You're designing the cylinder tube of a robot arm's gas-loaded counterbalance. Take its rear end as zero.

There it butts against the steel neck of the pivot eye, 70 mm outside with a 3.5 mm bevel, which carries a 60.4 mm spigot 4 mm long. At the front it meets a steel block at 317 mm, with a recess of 63.1 mm, 1 mm deep. The block is bored through to 61 mm later, in line with the tube. A 60 mm piston on a 30 mm rod enters from the front, and its rear face travels from 16 to 251 mm.

Oil stands in front of the piston only: 134 to 249 bar in a fast stroke on a hot day, and a disc bursts at 330. Behind the piston is air, which has to breathe. Accumulators lie close beside the tube, 44 mm from its axis. Yearly need: 300.

At 330 bar a 60 mm bore in a 70 mm tube sees 33 × (35² + 30²) / (35² − 30²) = 216 MPa at its inner face. S355 carries that, welds well to both neighbours and comes as drawn tube. The 70 mm matches the eye's neck and leaves 9 mm to the accumulators.

Both ends are turned with a 3.5 mm bevel, so that the welds go through the whole wall. The pressure swing of 115 bar on the piston's ring of 2,121 mm² loads the rear seam with about 25 MPa, which matters because it repeats. At the front a 1 mm lip enters the block's recess and centres the tube.

Welding distorts the bore, so it is honed afterwards. The rear 14 mm is opened to 60.5 mm: it takes the eye's spigot and gives the hone somewhere to run out. A taper at the front leads the piston's seal in. A 3 mm vent, 12 mm from the rear, stays behind the piston and lets the air breathe.

The part in build123d (millimetres):

```python
"""Barrel."""

import math
from dataclasses import dataclass
from build123d import *

PITCH = {3: 0.5, 4: 0.7, 5: 0.8, 6: 1, 8: 1.25, 10: 1.5, 12: 1.75, 16: 2, 24: 3}
TOWER_Z = 226
EAR_Z = 317
BORE_D, BARREL_D, ROD_D, PIN_D, PIVOT_DEEP = 60, 70, 30, 40, 70  # bore and pins
WELD_BEVEL, WELD_BACKING, HONE_RELIEF = 3.5, (60.4, 4), (60.5, 14)  # the eye's spigot behind the root, and the barrel's bore round it: diameter, length
EYE_NECK = 72
PIVOT_COVER_D = 106
PIVOT_DOME = (76, 15)
BARREL_X = (EYE_NECK - WELD_BACKING[1], 386)
GLAND_SPIGOT = (61, 18)
ROLLER, SHIM = (40, 51, 68, 38), (40, 50, 1)  # SL04 5008-PP: bore, race, outside, width; DIN 988 shim beside it
STOP_PIN_D = 35
STOP_END_D = 25


def right(y, x=0, z=0):
    """Looks toward -y; its own x and y are x and z."""
    return Plane((x, y, z), (1, 0, 0), (0, -1, 0))


CENTRE = ((0, 0),)


def turned(profile, plane=Plane.XY, rounds=()):
    """A profile of (radius, z) revolved about the plane's normal. rounds: (corner's index, radius)."""
    with BuildPart() as body:
        with BuildSketch(Plane.XZ) as section:
            with BuildLine():
                Polyline(*profile, close=True)
            make_face()
            for index, radius in rounds:
                fillet(section.vertices().sort_by_distance((*profile[index], 0))[0], radius)
        revolve(axis=Axis.Z)
    return plane.location * body.part


@dataclass
class Holes:
    """Holes from a plane inward: "drill", "tap", "ream" or "flat" (spot face, counterbore)."""

    name: str
    plane: Plane
    spots: tuple
    d: float
    depth: float
    kind: str = "drill"
    through: bool = False
    above: float = 0  # metal may stand this far over the plane
    fine: float = 0  # a fine thread's pitch
    point: int = 140  # the drill's angle

    @property
    def pitch(self):
        return self.fine or PITCH[self.d]

    @property
    def drill_d(self):
        return round(self.d - self.pitch, 2) if self.kind == "tap" else self.d - 0.3 if self.kind == "ream" else self.d

    @property
    def drill_depth(self):
        return self.depth + (1 if self.through else 3 * self.pitch if self.kind == "tap" else 2 if self.kind == "ream" else 0)

    @property
    def tip(self):
        return self.drill_d / 2 / math.tan(math.radians(self.point / 2))

    def places(self, lift=0):
        return [self.plane.location * Pos(x, y, lift) for x, y in self.spots]

    def solids(self):
        r, core, end = self.d / 2, self.drill_d / 2, self.drill_depth
        if self.through or self.kind == "flat":
            steps = [(r, -end), (0, -end)]
        else:
            steps = [(r, -self.depth), (core, -self.depth)] * (core < r) + [(core, -end), (0, -end - self.tip)]
        tool = turned([(0, self.above + 0.5), (r, self.above + 0.5), *steps])
        return [place * tool for place in self.places()]

    def threads(self):
        return [thread(False, self.d, a.position, b.position, self.pitch) for a, b in zip(self.places(), self.places(-self.depth))] if self.kind == "tap" else []


def machine(cuts):
    """Takes the cuts out of the part that is being built."""
    add([solid for cut in cuts for solid in cut.solids()], mode=Mode.SUBTRACT)


def thread(male, d, start, end, pitch=0):
    return {"male": male, "d": d, "pitch": pitch or PITCH[d], "from": list(start), "to": list(end)}


_end, _r, _z = STOP_END_D / 2 - 0.03, STOP_PIN_D / 2 - 0.04, EAR_Z - TOWER_Z - 0.3
BARREL_L = BARREL_X[1] - BARREL_X[0]
_r, _root = BARREL_D / 2, BARREL_D / 2 - WELD_BEVEL
BARREL = [
    *((HONE_RELIEF[0] / 2, 0), (_root, 0), (_r, WELD_BEVEL), (_r, BARREL_L - 1 - WELD_BEVEL), (_root, BARREL_L - 1), (_root, BARREL_L)),
    *((GLAND_SPIGOT[0] / 2, BARREL_L), (BORE_D / 2, BARREL_L - 2), (BORE_D / 2, HONE_RELIEF[1] + 1), (HONE_RELIEF[0] / 2, HONE_RELIEF[1])),
]
barrel_vent = Holes("vent", right(-BARREL_D / 2, 0, 12), CENTRE, 3, (BARREL_D - BORE_D) / 2, through=True)
RUN_GAP = 0.25
_r = BORE_D / 2 - RUN_GAP
_r, _z, _bore = GLAND_SPIGOT[0] / 2 - 0.02, -GLAND_SPIGOT[1], ROD_D / 2 + RUN_GAP
_r, _w, _z = PIN_D / 2 - 0.01, 2 * (ROLLER[3] + SHIM[2]), 2 - PIVOT_DEEP
(_r, _z), _rim = (PIVOT_DOME[0] / 2, PIVOT_DOME[1]), PIVOT_COVER_D / 2
profile = BARREL
cuts = [barrel_vent]

with BuildPart() as part:
    add(turned(profile))
    if cuts:
        machine(cuts)

result = part.part
```
